- Carries an actuator's wire terminals and end switches and guides the cam that works them.
- Datum: front face, z rearward.
- Cam: 23.6 mm, sliding. On it ride 6 mm balls, centre radius 13, lifting 1.8: at 354° z 4.7, 84° z 7.7, 174° z 10.7.
- Switches at the same angles and heights: 6.4 thick, two 2.35 mm holes 9.5 apart at 25.1 out, centred 2.75 sideways.
- Eight twin tabs, foot 6.3 x 10.3, each held by a 2.9 x 6.5 tapping screw, 29.5 radius: 27, 63, 117, 162, 198, 261, 297, 333°.
- Motor shield behind: 70.4 mm recess, z 4.5 to 5.5; floor at z 14; 2.9 mm tapping screws on 21.5 radius at 45, 135, 270°.
- Passing through: a 6.2 mm lead sleeve at 226°, 29.5 radius, with crimped ends 7.4 x 2.8; three 1.2 mm switch leads.
- A spring cup presses round the bore with 84 N.
- 400 V; 1,500 yearly.

So many pegs, bosses and slots on one insulating piece call for a moulding. PBT-GF30 V0 is stiff and flame-retardant beside 400 V. Every feature draws along the axis, so the mould needs no slides.

The base is a 1.5 mm floor with a rim of 70.2 that centres in the shield's recess. A hub, 13.9 long, guides the cam. Draft of 1 degree would open its bore by 0.5 mm, so it is moulded undersize and bored to 23.75, which leaves 0.15 of play.

Three slots in the hub open to the rear at different depths. The balls drop in from behind, and each slot's round inner end keeps its ball from falling into the bore. Pegs beside them take the switches' holes, on pads where the switch sits higher.

Each twin tab lies in a 0.5 mm seat that stops it turning, over a 6 mm boss with a blind pilot hole for its screw. The leads' hole is a keyhole: round for the sleeve, with a 3.4 mm slot for the crimped ends.

The part in FreeCAD (millimetres):

```python
"""Terminal plate. With stock: the moulding, before its hub is bored."""

import math
import FreeCAD as App
import Part
from FreeCAD import Vector

RUN_DOWN = 1.9
SWITCH_STAGGER = RUN_DOWN + 1.1  # limit to safety switch; the two switches and the play of cam and balls take 0.75 of it
CUP_AT = 36
CUP_L = 13
CAM_D = 23.6
CAM_GROOVE_AT = 56.7
CAM_GROOVE_D = 20
BALL_D, BALL_SLOT_W = 6, 6.2  # balls take the ramps' side thrust and push the plungers in line
DRAFT = 1
PLATE_AT = CUP_AT + CUP_L
PLATE_D, PLATE_L, WALL = 70.2, 5.5, 1.5
PLATE_HUB_D, PLATE_HUB_L, PLATE_HOLE_D = 27.6, 13.9, CAM_D + 0.15  # the hub guides the cam and the balls
BALL_PAD_R, BALL_PAD_W = 15.8, 9.4
TERMINAL_R = 29.5
TAB_PITCH = 9.5
TAB_W = 6.3
TAB_T = 0.8
TAB_SEAT = 0.5
TERMINALS = {"W": 27, "V": 63, "U": 117, "thermal": 162, "earth": 198, "out": 261, "in": 297, "feed": 333}
PLASTIC_BOSS_D, TERMINAL_BOSS_L, PILOT_D = 6, 7.5, 2.3
PLATE_SCREW_R, PLATE_SCREW_ANGLES = 21.5, (45, 135, 270)
LOOM_ANGLE = 226
LOOM_D = 6.2
KEYHOLE_W, KEYHOLE_L = 3.4, 9  # the motor's leads pass plate and shield with their receptacles on
PLUNGER_OFFSET = 2.75
BALL_R, PLUNGER_R = (CAM_GROOVE_D + BALL_D) / 2, CAM_GROOVE_D / 2 + BALL_D
SWITCH_T = 6.4
SWITCH_HOLE_R = PLUNGER_R + 9.1
SWITCH_HOLE_PITCH = 9.5
SWITCHES = {"in": (354, CAM_GROOVE_AT - SWITCH_STAGGER), "out": (174, CAM_GROOVE_AT + SWITCH_STAGGER), "safety": (84, CAM_GROOVE_AT)}  # angle, station
SWITCH_LEADS = {"in": (-1, 292), "out": (1, 243), "safety": (1, 152)}  # the lug whose lead passes through the plate, and the hole's angle
LEAD_HOLE_R, LEAD_HOLE_D = 20.5, 2.2
PLATE_BORE = [(PLATE_HOLE_D, 0, 0.4), (PLATE_HOLE_D, PLATE_HUB_L)]
ORIGIN, Z = Vector(0, 0, 0), Vector(0, 0, 1)
SLOPE = math.tan(math.radians(DRAFT))


def polar(radius, angle):
    return Vector(radius * math.cos(math.radians(angle)), radius * math.sin(math.radians(angle)), 0)


def chamfered(contour, inside=False):
    """A contour's (diameter, z) points with its chamfers cut; its ends run into the faces."""
    step = 2 if inside else -2
    run = [(contour[0][0] + step, contour[0][1]), *contour, (contour[-1][0] + step, contour[-1][1])]
    points = []
    for before, (d, z, *size), after in zip(run, run[1:], run[2:]):
        for near in (before, after) if size else ():
            share = size[0] / math.hypot((near[0] - d) / 2, near[1] - z)
            points.append((d + (near[0] - d) * share, z + (near[1] - z) * share))
        if not size:
            points.append((d, z))
    return points


def half_section(outside, inside):
    """The face between two contours, to revolve about Z."""
    contour = chamfered(outside) + chamfered(inside, True)[::-1]
    points = [Vector(d / 2, 0, z) for d, z in contour]
    return Part.Face(Part.makePolygon(points + points[:1]))


def rectangle(x1, x2, width, z):
    """A rectangular wire, centred on the X axis."""
    y = width / 2
    return Part.makePolygon([Vector(x1, -y, z), Vector(x2, -y, z), Vector(x2, y, z), Vector(x1, y, z), Vector(x1, -y, z)])


def slot(start, end, width, z):
    """A slot's wire around the centres of its two round ends."""
    a, b = start + Vector(0, 0, z), end + Vector(0, 0, z)
    along = (b - a).normalize() * (width / 2)
    across = Vector(-along.y, along.x, 0)
    return Part.Wire([
        Part.LineSegment(a - across, b - across).toShape(),
        Part.Arc(b - across, b + along, b + across).toShape(),
        Part.LineSegment(b + across, a + across).toShape(),
        Part.Arc(a + across, a - along, a - across).toShape(),
    ])


def switch_spots(name, radius, pitch):
    """Two points either side of a switch's middle."""
    turn = App.Rotation(Z, SWITCHES[name][0])
    return [turn.multVec(Vector(radius, PLUNGER_OFFSET + side * pitch / 2, 0)) for side in (-1, 1)]


def terminal_boss():
    """A drafted boss on the X axis with its rib to the rim; the draft rounds the corners between them."""
    height = TERMINAL_BOSS_L - WALL
    inset = SLOPE * height
    r, half = PLASTIC_BOSS_D / 2, WALL / 2
    centre = Vector(TERMINAL_R, 0, WALL)
    corner_x = TERMINAL_R + math.sqrt(r**2 - half**2)
    corner_angle = math.degrees(math.asin(half / r))
    boss = Part.makeCone(r, r - inset, height, centre, Z, 360 - 2 * corner_angle).rotated(centre, Z, corner_angle)
    corners = [Vector(corner_x, -half, WALL), Vector(corner_x, half, WALL)]
    neck = Part.Face(Part.makePolygon([centre, *corners, centre])).extrude(Vector(0, 0, height))
    for corner in corners:
        neck = neck.cut(Part.makeCone(0, 2 * inset, 2 * height, corner))
    rib = Part.makeLoft([
        rectangle(corner_x, TERMINAL_R + 4.5, WALL, WALL),
        rectangle(corner_x, TERMINAL_R + 4.5 - inset, WALL - 2 * inset, TERMINAL_BOSS_L),
    ], True, True)
    return boss.multiFuse([neck, rib]).removeSplitter()


def keyhole(d):
    """The way of the motor's leads: round for their sleeve, with a slot at one side for a receptacle."""
    sleeve = Part.makeCylinder(d / 2, WALL, Vector(TERMINAL_R, 0, 0))
    ends = Vector(TERMINAL_R, KEYHOLE_W / 2, 0), Vector(TERMINAL_R, KEYHOLE_L - KEYHOLE_W / 2, 0)
    receptacle = Part.Face(slot(*ends, KEYHOLE_W, 0)).extrude(Vector(0, 0, WALL))
    return sleeve.fuse(receptacle).removeSplitter().rotated(ORIGIN, Z, LOOM_ANGLE)


stock = 0.0

hub_l = PLATE_HUB_L - WALL
bore = [(PLATE_HOLE_D - 2 * stock, 0), (PLATE_HOLE_D - stock, PLATE_HUB_L)] if stock else PLATE_BORE
outside = [(PLATE_D - 2 * SLOPE * PLATE_L, 0, 0.4), (PLATE_D, PLATE_L)]
inside = [(PLATE_HUB_D, 0), (PLATE_HUB_D, WALL), (PLATE_D - 2 * WALL - 0.2, WALL), (PLATE_D - 2 * WALL, PLATE_L)]

plate = half_section(outside, inside).revolve(ORIGIN, Z, 360)
floor_edge = [
    e for e in plate.Edges
    if isinstance(e.Curve, Part.Circle)
    and abs(e.Curve.Radius - inside[2][0] / 2) < 0.001
    and abs(e.Curve.Center.z - WALL) < 0.001
]
plate = plate.makeFillet(0.3, floor_edge)

# hub, with a slot for each ball; the slot's round end keeps the ball out of the bore
hub = half_section([(PLATE_HUB_D + 2 * SLOPE * hub_l, 0), (PLATE_HUB_D + 2 * SLOPE * hub_l, WALL), (PLATE_HUB_D, PLATE_HUB_L)], bore)
plate = plate.fuse(hub.revolve(ORIGIN, Z, 360)).removeSplitter()
pad_inset = SLOPE * hub_l
slot_growth = math.tan(math.radians(0.6 * DRAFT)) * hub_l
for angle, station in SWITCHES.values():
    pad = Part.makeLoft([
        rectangle(PLATE_HOLE_D / 2 + 0.3, BALL_PAD_R, BALL_PAD_W, WALL),
        rectangle(PLATE_HOLE_D / 2 + 0.3 + pad_inset, BALL_PAD_R - pad_inset, BALL_PAD_W - 2 * pad_inset, PLATE_HUB_L),
    ], True, True)
    plate = plate.fuse(pad.rotated(ORIGIN, Z, angle)).removeSplitter()
    slot_z = station - BALL_SLOT_W / 2 - PLATE_AT
    ends = Vector(BALL_R - 0.1, 0, 0), Vector(2 * BALL_PAD_R - BALL_R + 0.1, 0, 0)
    ball_slot = Part.makeLoft([
        slot(*ends, BALL_SLOT_W - 0.05, slot_z),
        slot(*ends, BALL_SLOT_W - 0.05 + 2 * slot_growth, slot_z + hub_l),
    ], True, True)
    plate = plate.cut(ball_slot.rotated(ORIGIN, Z, angle))

posts = []
for name, (angle, station) in SWITCHES.items():
    seat = station - SWITCH_T / 2 - PLATE_AT
    for spot in switch_spots(name, SWITCH_HOLE_R, SWITCH_HOLE_PITCH):
        if seat > WALL + 0.1:
            posts.append(Part.makeCone(1.8, 1.7, seat - WALL, spot + Vector(0, 0, WALL)))
        posts.append(Part.makeCone(1.15, 1.05, 5, spot + Vector(0, 0, seat)))
plate = plate.multiFuse(posts).removeSplitter()

# the out switch's posts are tied to the bosses beside them
tie_l = TERMINAL_BOSS_L - WALL - 0.5
for post, name in zip(switch_spots("out", SWITCH_HOLE_R, SWITCH_HOLE_PITCH), ("thermal", "earth")):
    terminal = polar(TERMINAL_R, TERMINALS[name])
    tie = Part.makeLoft([
        slot(post, terminal, 2.4, WALL),
        slot(post, terminal, 2.4 - 2 * SLOPE * tie_l, WALL + tie_l),
    ], True, True)
    plate = plate.fuse(tie).removeSplitter()

boss = terminal_boss()
tab_w, tab_l = TAB_W + 0.2, TAB_PITCH + TAB_T + 0.2
for angle in TERMINALS.values():
    plate = plate.fuse(boss.rotated(ORIGIN, Z, angle)).removeSplitter()
    tab_seat = Part.makeBox(tab_w, tab_l, TAB_SEAT, Vector(TERMINAL_R - tab_w / 2, -tab_l / 2, 0))
    pilot = Part.makeCylinder(PILOT_D / 2, TERMINAL_BOSS_L - 0.8, polar(TERMINAL_R, angle))
    plate = plate.cut(tab_seat.rotated(ORIGIN, Z, angle)).cut(pilot)

below = Vector(0, 0, -1)
for _, angle in SWITCH_LEADS.values():
    plate = plate.cut(Part.makeCylinder(LEAD_HOLE_D / 2, PLATE_HUB_L + 2, polar(LEAD_HOLE_R, angle) + below))
for angle in PLATE_SCREW_ANGLES:
    plate = plate.cut(Part.makeCylinder(1.6, PLATE_HUB_L + 2, polar(PLATE_SCREW_R, angle) + below))
plate = plate.cut(keyhole(LOOM_D))

result = plate.removeSplitter()
Part.show(result)
```
